A humanoid's foot hangs from its ankle roll axis by two upright pieces, one at each end of the axis. One design must serve both ends, twelve a year. At the front it is screwed to a servo horn with eight M2.5 threads on a 22 mm circle; at the rear to an idler with four threads on the same circle, at 45 degrees to the vertical. Both have a 10 mm pilot. The foot's seat lies 38 mm below the axis and is 49 mm long across the foot. M3 screws come up through it, 15 mm to each side of the middle. The front piece passes the servo's full 8.4 N m about the roll axis to the foot.

The load runs from a bolt circle to a flat seat close below, so the piece is a short plate that widens downward: 15 mm radius about the axis, 44 mm wide at the foot. Eight 2.9 mm holes and a 10.3 mm pilot hole fit both horn and idler, which makes one shape enough.

At the bottom edge, 8.4 N m becomes a couple on the two screws, 8.4 / 0.03 = 280 N. They enter M3 threads 9 mm deep. The thickness follows from those threads: 5 mm leaves 1 mm of metal on each side.

I cut it from 6061-T6 plate by laser and drill the edge threads in a jig. A small window between bolt circle and seat saves mass. Below it 7 mm of plate is left to join the two screw positions.

The model, in FreeCAD:

```python
"""Ankle cheek, drawn flat: the roll axis is Z through the origin, and -Y points down to the foot."""

import math
import FreeCAD as App
import Part
from FreeCAD import Vector

THICK = 5
M2, M25, M3, M4, M5 = 2, 2.5, 3, 4, 5
CLEAR = {M2: 2.4, M25: 2.9, M3: 3.4, M4: 4.5, M5: 5.5}  # ISO 273, medium
TAP_DEPTH = 9  # threaded holes in the bottom edge
WINDOW_R = 1.5

PILOT_HOLE = 10.3
HORN_CIRCLE, HORN_THREAD = 22, M25
ANKLE_H = 45
PAD_T = 3
FOOT_TOP = PAD_T + THICK - ANKLE_H
CHEEK_W, CHEEK_R, CHEEK_SCREW, CHEEK_SINK = 44, 15, 15, 1


def panel(x0, x1, y0, y1):
    return Part.makeBox(x1 - x0, y1 - y0, THICK, Vector(x0, y0, 0))


def lever(r, half, far):
    """A rail from a round end about the origin to a square end at y = far."""
    lean = math.acos(r / math.hypot(half, far)) - math.atan2(abs(far), half)
    x, y = r * math.cos(lean), -math.copysign(r, far) * math.sin(lean)
    right, left = Vector(x, y, 0), Vector(-x, y, 0)
    end = Part.Arc(right, Vector(0, -math.copysign(r, far), 0), left).toShape()
    sides = Part.makePolygon([left, Vector(-half, far, 0), Vector(half, far, 0), right])
    return Part.Face(Part.Wire([end] + sides.Edges)).extrude(Vector(0, 0, THICK))


def bay(x0, x1, y0, y1):
    """A truss opening."""
    opening = panel(x0, x1, y0, y1)
    corners = [e for e in opening.Edges if e.BoundBox.ZLength > THICK / 2]
    return opening.makeFillet(WINDOW_R, corners)


def horn_points(count):
    return [Vector(HORN_CIRCLE / 2 * math.cos(a), HORN_CIRCLE / 2 * math.sin(a), 0) for a in (math.radians(45 + k * 360 / count) for k in range(count))]


def horn_holes(count):
    """Pilot and bolt circle of a Dynamixel horn or idler."""
    pilot = Part.makeCylinder(PILOT_HOLE / 2, THICK)
    return [pilot] + [Part.makeCylinder(CLEAR[HORN_THREAD] / 2, THICK, p) for p in horn_points(count)]


def bore(points, way, d, depth):
    """Holes that start at the points, on faces that look along way."""
    return [Part.makeCylinder(d / 2, depth, p, way * -1) for p in points]


cheek = lever(CHEEK_R, CHEEK_W / 2, FOOT_TOP + 9)
cheek = cheek.fuse(panel(-CHEEK_W / 2, CHEEK_W / 2, FOOT_TOP - CHEEK_SINK, FOOT_TOP + 9)).removeSplitter()
cheek = cheek.cut(horn_holes(8))
cheek = cheek.cut(bay(-9, 9, FOOT_TOP + 6, -18))
screws = [Vector(way * CHEEK_SCREW, FOOT_TOP - CHEEK_SINK, THICK / 2) for way in (1, -1)]
cheek = cheek.cut(bore(screws, Vector(0, -1, 0), M3, TAP_DEPTH))

result = cheek
Part.show(result)
```
